The open case of a hot-swap UPS battery drawer (4,000 a year, indoors) slides into a 218 mm bay under side guides 74.5 mm up, stops on a frame 507 mm from its rear face and is pulled with 150 N within 25 mm of that frame. From centre (right positive from behind), rear face and underside, its floor holds two 9.25 kg battery rows, together 211 mm wide, M4 studs at (-85/-25, 30.75), (25/85, 469.25) and (-99, 12), and standoffs at (19/59/99, 492). Its walls take front thumb screws at (±102.5, 77.5), a connector 93 x 22.5 at (-45.5, 17.5) riveted at (-101/27, 16.5), a beam joining front to sides 67 mm up, and a cover, 82 high from 25.5 to 96 off centre, 73.5 elsewhere, screwed at (±85, 76) and (0, 67.5) behind and (±85, 75) in front; gas must leave, 12 mm fingers never enter.

At 4,000 a year, 1 mm galvanised steel cut on a punch-laser machine and folded needs no large forming dies. The case is 216 mm wide, 1 mm clear of the bay on each side, and its 214 mm inside takes the 211 mm of batteries. The side walls end 68.5 mm up, below the guides. The front wall rises to 83 mm, so its corners meet the frame and carry the thumb screws.

The handle is folded from that wall, 140 mm wide, and ends 21 mm in front of the frame. A pull at the foot of its lip gives 150 x 11.5 / (140 x 1²/6) = 74 MPa, and a hem rounds the edge for the fingers. The welded beam leads the pull into the sides.

Ribs 2.5 mm deep stiffen both end walls. Vents of 6.4 mm let gas out and stop the finger. Tapped collars give the rear screws 2.2 mm of thread instead of the sheet's 1 mm.

The model, in build123d:

```python
"""Tray."""

from build123d import *

W, L, H = 216, 508, 83
T, R = 1, 0.8  # sheet and inner bend radius
BEND = R + T
SEAM, RELIEF = 0.3, 2.4  # corner gap; reach of the corner relief
SIDE_H = 68.5
LAND_Z, CHANNEL_Z = 82, 73.5
CHANNEL_X, LAND_X = 25.5, 96
NICK_L, NICK_W = 7, 1.2  # notches at the foot of the outer steps in the rear wall's top edge
SCREW_X, SCREW_DROP, FRONT_DROP = 85, 6, 7
FRONT_HOLE = 4
COLLAR_THREAD, COLLAR_H = 4, 1.2  # tapped collars in the rear wall
CLINCH_HOLE = 4.2  # for self-clinching M3 nuts and standoffs
REAR_SCREWS = [(-SCREW_X, LAND_Z - SCREW_DROP), (0, CHANNEL_Z - SCREW_DROP), (SCREW_X, LAND_Z - SCREW_DROP)]
FRONT_SCREWS = [(s * SCREW_X, LAND_Z - FRONT_DROP) for s in (-1, 1)]
HANDLE_W, HANDLE_OUT, HANDLE_LIP, HANDLE_NOTCH, EAR_R = 140, 20, 12, 3, 4
HANDLE_HEM = 4  # leg of the hem inside the lip
THUMB_SCREWS = [(-102.5, 77.5), (102.5, 77.5)]
FERRULE_D = 6.4
RIB_L, RIB_H = 195, 2.5
REAR_RIB, FRONT_RIB = (55, 7), (35.5, 4)  # height of the middle, width of the flat
VENT_D, VENT_PITCH = 6.4, 8
RIVET_HOLE = 4.1
EARTH_STUD = (-99, 12)
STUD_D = 4
CONN_X, CONN_Z, RIVET_SPAN = -37, 16.5, 128
BOARD_X = -8.5
BOARD_W = 93
BOARD_H = 20.5
SEAT_Y = 1
SEAT_H = BOARD_H + 2
OPENING, OPENING_W, OPENING_H = (CONN_X + BOARD_X, CONN_Z + SEAT_Y), BOARD_W + 0.5, SEAT_H + 0.5
BLOCK_L = 90
BLOCK_H = 101
ROW = 5
ROW_GAP = 9
LINER_T = 0.25
REAR_BUFFER, FRONT_BUFFER = (90, 7, 5), (90, 13, 12)  # length, width, sheet
ROW_L, ROW_X = ROW * BLOCK_L, (ROW_GAP + BLOCK_H) / 2
LEFT_Y, RIGHT_Y = L - T - FRONT_BUFFER[1] - ROW_L, T + REAR_BUFFER[2]  # rear face of each row
STOP_REACH = 13
STOP_SPAN = 60
STOPS = [(-ROW_X, LEFT_Y - LINER_T - STOP_REACH), (ROW_X, RIGHT_Y + ROW_L + LINER_T + STOP_REACH)]
STOP_STUDS = [(x + s * STOP_SPAN / 2, y) for x, y in STOPS for s in (-1, 1)]
FUSE_X = 59
FUSE_Y = 492
FUSE_SCREWS = [(-40, 0), (0, 0), (40, 0)]
REAR_WALL = Plane.XZ  # outer face, normal outward
FRONT_WALL = Plane.XZ.offset(T - L)  # inner face, normal inward


def staggered(u, v, count, rows):
    """Vent centres: rows of count and count - 1 holes in turn."""
    return [(u + (i + j % 2 / 2) * VENT_PITCH, v + j * VENT_PITCH) for j in range(rows) for i in range(count - j % 2)]


REAR_VENTS = staggered(39, 9.5, 8, 5)
FRONT_VENTS = staggered(23.5, 8.5, 10, 3) + staggered(23.5, 46.5, 10, 3)
REAR_STEPS = [(0, 14, CHANNEL_Z - 2 * T), (14, CHANNEL_X + 2 * T, CHANNEL_Z - T), (CHANNEL_X + 2 * T, 72, LAND_Z - T),
              (72, LAND_X - 2 * T, LAND_Z - 2 * T), (LAND_X - 2 * T, W / 2 - T - SEAM, CHANNEL_Z - 2 * T)]
FLANGE_RIVETS = [(CONN_X + s * RIVET_SPAN / 2, CONN_Z) for s in (-1, 1)]
WALL_NICKS = [(s * REAR_STEPS[-1][0], REAR_STEPS[-1][2] + NICK_W / 2) for s in (-1, 1)]
STANDOFFS = [(FUSE_X + x, FUSE_Y + y) for x, y in FUSE_SCREWS]


def folded(*corners, t=T, r=R):
    """Section of folded sheet along the corners of its middle line."""
    with BuildSketch() as section:
        with BuildLine():
            FilletPolyline(*corners, radius=r + t / 2)
        trace(line_width=t)
    return section.sketch


def boss(length, width, height):
    """An emboss on a patch of sheet under z = 0: a flat top with round ends, and blended walls at 45 degrees."""
    with BuildPart() as form:
        for margin, amount, taper in ((height + T, -T, 0), (height, height, 45)):
            with BuildSketch():
                if length > width:
                    SlotOverall(length + 2 * margin, width + 2 * margin)
                else:
                    Circle(width / 2 + margin)
            extrude(amount=amount, taper=taper)
        foot, top = form.faces().filter_by(Plane.XY).sort_by(Axis.Z)[1:]
        fillet(foot.inner_wires()[0].edges() + top.edges(), T / 2)
    return form.part


m = T / 2
with BuildPart() as tray:
    # floor and end walls
    with BuildSketch(Plane.YZ):
        add(folded((m, SIDE_H), (m, m), (L - m, m), (L - m, SIDE_H)))
    extrude(amount=W / 2 - RELIEF, both=True)
    with BuildSketch(REAR_WALL):
        for x0, x1, top in REAR_STEPS:
            with Locations((x0, RELIEF)):
                Rectangle(x1 - x0, top - RELIEF, align=Align.MIN)
        mirror(about=Plane.YZ)
    extrude(amount=-T)
    with BuildSketch(FRONT_WALL) as front:
        with Locations((0, RELIEF)):
            Rectangle(W, H - RELIEF, align=(Align.CENTER, Align.MIN))
        fillet(front.vertices().group_by(Axis.Y)[-1], EAR_R)
        with Locations((0, H)):
            Rectangle(HANDLE_W + 2 * HANDLE_NOTCH, 2 * HANDLE_NOTCH, mode=Mode.SUBTRACT)
    extrude(amount=-T)
    # handle, hemmed where the fingers pull
    with BuildSketch(Plane.YZ):
        with Locations((L + HANDLE_OUT - BEND, H - HANDLE_LIP + BEND)):
            Circle(BEND)
            Circle(R, mode=Mode.SUBTRACT)
            Rectangle(2 * BEND, BEND, align=(Align.CENTER, Align.MIN), mode=Mode.SUBTRACT)
            with Locations((-BEND, 0)):
                Rectangle(T, HANDLE_HEM, align=Align.MIN)
        add(folded((L - m, SIDE_H), (L - m, H - m), (L + HANDLE_OUT - m, H - m), (L + HANDLE_OUT - m, H - HANDLE_LIP + BEND)))
    extrude(amount=HANDLE_W / 2, both=True)
    # side walls
    with BuildSketch(Plane.XZ.offset(-RELIEF)):
        add(folded((m - W / 2, SIDE_H), (m - W / 2, m), (W / 2 - m, m), (W / 2 - m, SIDE_H)))
    extrude(amount=2 * RELIEF - L)
    with Locations((-W / 2, 0, RELIEF), (W / 2 - T, 0, RELIEF)):
        Box(T, L - T - SEAM, SIDE_H - RELIEF, align=Align.MIN)
    # ribs, pressed inward
    for y, way, (z, width) in ((0, 1, REAR_RIB), (L, -1, FRONT_RIB)):
        rib = boss(RIB_L, width, RIB_H).rotate(Axis.X, -90 * way)
        add(Pos(0, y + way * T, z) * rib)
        add(Pos(0, y, z) * rib, mode=Mode.SUBTRACT)
    # collars for the rear screws
    with BuildSketch(REAR_WALL.offset(-T)), Locations(*REAR_SCREWS):
        Circle((COLLAR_THREAD + T) / 2)
        Circle(COLLAR_THREAD / 2, mode=Mode.SUBTRACT)
    extrude(amount=-COLLAR_H)
    # vents and holes
    with BuildSketch(REAR_WALL):
        for places, d in ((REAR_VENTS, VENT_D), (REAR_SCREWS, COLLAR_THREAD), (FLANGE_RIVETS, RIVET_HOLE)):
            with Locations(*places):
                Circle(d / 2)
        with Locations(OPENING):
            Rectangle(OPENING_W, OPENING_H)
        with Locations(*WALL_NICKS):
            Rectangle(NICK_L, NICK_W)
    with BuildSketch(FRONT_WALL):
        for places, d in ((FRONT_VENTS, VENT_D), (FRONT_SCREWS, FRONT_HOLE), (THUMB_SCREWS, FERRULE_D)):
            with Locations(*places):
                Circle(d / 2)
    with BuildSketch(Plane.XY.offset(T)):
        for places, d in ((STANDOFFS, CLINCH_HOLE), ([EARTH_STUD, *STOP_STUDS], STUD_D)):
            with Locations(*places):
                Circle(d / 2)
    extrude(amount=-T, mode=Mode.SUBTRACT)

result = tray.part
```
